Wanted: the piece that turns on a desktop arm's base and carries the shoulder drive. Datum: centre of the base horn's face; x forward, z up, mm.

The horn is Ø20 with eight M2 threads, 3 deep, on Ø16; its centre screw's head, Ø6.9, rises 1.65. The drive fills x ±10, y ±20, z 9.3 to 49.3, with its output axis along y at z 38.9. Both y faces have pilots for 2 mm screws at z 18.9, x ±7, and at z 11.9, x 0. Its metal middle, y -2.2 to 15.3, may reach 75 °C; the ends are plastic.

A stop on the base, 5 wide, lies 29.3 to 37.3 behind the axis, up to z 4.3. Meet it just past ±110°. The folded upper arm points back and needs a rest under its cheeks, y ±23.5 to ±27.5, underside z 26.4. The base horn and the shoulder drive each give 4.4 N m at stall. 300 a year.

When the base stalls, the eight horn screws share 4,400 / (8 x 8) = 69 N each, sideways. When the shoulder drive stalls, it tips the bracket and pulls hardest on the outermost screw, with 4,400 x 8 / (4 x 8²) = 138 N. Under a Ø4 head on a Ø2.4 hole that is 138 / 8 = 17 MPa. Printed PETG bears both with 1.6 mm under the heads. It prints standing on the horn face.

The heat matters more, since PETG softens near 80 °C. The pocket grips only the drive's plastic ends. Round the metal middle it stands 0.6 mm further back, and some of the vents in the front wall open into that gap.

The body is 36 x 49 mm and 22.3 mm high, enough to cover all six mounting screws. It ends 4.1 mm below the folded arm's underside. The walls beside the drive are 4.4 mm thick, with the heads sunk to 1.6 mm from its faces.

Two wings, about 56 mm across, rise behind the drive to z 26.3, just under the folded cheeks. Two toes, 2.8 mm thick, reach out at the foot and meet the base's stop just beyond 110° each way.

The model, in CadQuery:

```python
"""Shoulder bracket. Here z = 0 is the underside of the base; the horn's face, the brief's datum, lies at z = 53.5 (BRACKET_Z)."""

import cadquery as cq

SHOULDER_Z = 92.38
SERVO_L = 40
SERVO_W = 20
SERVO_H = 40
NOSE = 10.4  # output axis to the near end
TAIL = SERVO_L - NOSE
CASE_Z = 4.7
DECK_Z = 22.2
HORN_Z = 43.5
MOUNTS = [(-20, -7), (-20, 7), (-27, 0)]  # the three mounting screws of a face
CLEAR = 2.3
HORN_PCD = 16
FIT, SIDE_FIT = 0.1, 0.15  # play at each face, and at each side, of a servo
LEAD_IN = 0.5
SOCKET_OUT = 24.5
HEAD_BORE, HORN_HOLE, HORN_FLOOR = 4.4, 2.4, 1.6  # counterbore and hole (ISO 273 medium) of an M2 screw, and what is left under its head
CHEEK_FLOOR = 1.6  # from a servo's face to the heads of its mounting screws
SLIDE_DEPTH = 2.2
HEAD_ROOM = 7.6  # recess over the horn's centre screw
PLATE_T = 10
BRACKET_Z = PLATE_T + HORN_Z
BRACKET_TOP, BRACKET_X, BRACKET_CHEEK, BRACKET_FRONT = 75.8, 18, 11.2, 19.5
WING, WING_Z = [(-11.2, 24.5), (-16, 28.2), (-23, 21.5), (-16, 16)], (61.5, 66, 79.8)
TOE, TOE_H = [(9, 22), (14.2, 29.3), (21, 24.2), (16, 17)], 2.8
WAVE_Z, WAVES = 69, [(6.5, 2.6), (11.6, 3.4), (17, 4.3)]  # vents in the bracket's front: place and half height
WAVE_W = 2.6
AIR_GAP = 0.6  # round the shoulder servo's warm middle case; the bracket grips only its nylon covers


def both_sides(half):
    """A closed outline from its half at +y."""
    return [(x, y) for x, y in half] + [(x, -y) for x, y in reversed(half) if y]


def level(z):
    return cq.Workplane("XY", origin=(0, 0, z))


def prism(points, radius, z, height):
    """An upright prism, its corners rounded."""
    return level(z).polyline(points).close().extrude(height).edges("|Z").fillet(radius)


def block(plane, x, y, z):
    """A box between two values on each axis of the plane."""
    return (
        cq.Workplane(plane)
        .workplane(offset=z[0])
        .moveTo(sum(x) / 2, sum(y) / 2)
        .rect(x[1] - x[0], y[1] - y[0])
        .extrude(z[1] - z[0])
    )


def drill(plane, offset, points, d, depth):
    """Pins for holes along the plane's normal, or against it if the depth is negative."""
    return cq.Workplane(plane).workplane(offset=offset).pushPoints(points).circle(d / 2).extrude(depth)


SHOULDER_SERVO = cq.Plane(origin=(0, SERVO_H / 2, SHOULDER_Z), xDir=(0, 0, 1), normal=(0, -1, 0))


def waves():
    """A round vent between curved slots."""
    vents = cq.Workplane("YZ").moveTo(0, WAVE_Z).circle(2.4)
    for y, half in WAVES:
        rise = 0.6
        r = (half**2 + rise**2) / (2 * rise)
        centre = y + 0.2 - r
        inner, outer = r - WAVE_W / 2, r + WAVE_W / 2
        across, up = (r - rise) / r, half / r
        for side in (-1, 1):
            vents = (
                vents.moveTo(side * (centre + inner * across), WAVE_Z - inner * up)
                .threePointArc(
                    (side * (centre + inner), WAVE_Z),
                    (side * (centre + inner * across), WAVE_Z + inner * up),
                )
                .tangentArcPoint((side * (centre + outer * across), WAVE_Z + outer * up), relative=False)
                .threePointArc(
                    (side * (centre + outer), WAVE_Z),
                    (side * (centre + outer * across), WAVE_Z - outer * up),
                )
                .tangentArcPoint((side * (centre + inner * across), WAVE_Z - inner * up), relative=False)
                .close()
            )
    return vents.extrude(BRACKET_X)


root, ledge, top = WING_Z

# wings, on which the folded upper arm rests
wings = prism(WING, 0.8, root, top - root).mirror("XZ", union=True)
envelope = (
    level(root)
    .rect(2 * BRACKET_X - 6, 2 * SOCKET_OUT - 4)
    .workplane(offset=ledge - root)
    .rect(2 * BRACKET_X + 11, 2 * SOCKET_OUT + 8)
    .workplane(offset=top - ledge)
    .rect(2 * BRACKET_X + 11, 2 * SOCKET_OUT + 8)
    .loft(ruled=True)
)
wings = wings.intersect(envelope)

half = [(-BRACKET_X, BRACKET_FRONT), (-BRACKET_CHEEK, SOCKET_OUT), (BRACKET_CHEEK, SOCKET_OUT), (BRACKET_X, BRACKET_FRONT)]
body = prism(both_sides(half), 1.5, BRACKET_Z, BRACKET_TOP - BRACKET_Z)

# toes, which meet the base's stop
toes = prism(TOE, 0.8, BRACKET_Z, TOE_H).mirror("XZ", union=True)

bracket = body.union(wings).union(toes).cut(waves())

# the pocket for the servo and the holes of its mounting screws
side = SERVO_W / 2 + SIDE_FIT
bracket = (
    bracket.cut(block(SHOULDER_SERVO, (-TAIL - FIT, NOSE + FIT), (-side, side), (-FIT, SERVO_H + FIT)))
    .cut(drill(SHOULDER_SERVO, -CHEEK_FLOOR, MOUNTS, CLEAR, SERVO_H + 2 * CHEEK_FLOOR))
    .cut(drill(SHOULDER_SERVO, -CHEEK_FLOOR, MOUNTS, HEAD_BORE, -8))
    .cut(drill(SHOULDER_SERVO, SERVO_H + CHEEK_FLOOR, MOUNTS, HEAD_BORE, 8))
    .cut(block(SHOULDER_SERVO, (-TAIL - FIT - AIR_GAP, 0), (-side - AIR_GAP, side + AIR_GAP), (CASE_Z, DECK_Z)))
)

# chamfer at the mouth of the pocket
width, height = SERVO_W + 2 * SIDE_FIT, SERVO_H + 2 * FIT
lead_in = (
    level(BRACKET_TOP - LEAD_IN)
    .rect(width, height)
    .workplane(offset=LEAD_IN)
    .rect(width + 2 * LEAD_IN, height + 2 * LEAD_IN)
    .loft()
)
bracket = bracket.cut(lead_in)

# the horn's screws
horn_holes = level(BRACKET_Z).polarArray(HORN_PCD / 2, 0, 360, 8).circle(HORN_HOLE / 2).extrude(HORN_FLOOR)
horn_heads = (
    level(BRACKET_Z + HORN_FLOOR)
    .polarArray(HORN_PCD / 2, 0, 360, 8)
    .circle(HEAD_BORE / 2)
    .extrude(BRACKET_TOP - BRACKET_Z)
)
head_room = level(BRACKET_Z).circle(HEAD_ROOM / 2).extrude(SLIDE_DEPTH)
bracket = bracket.cut(horn_holes).cut(horn_heads).cut(head_room)

result = bracket
```
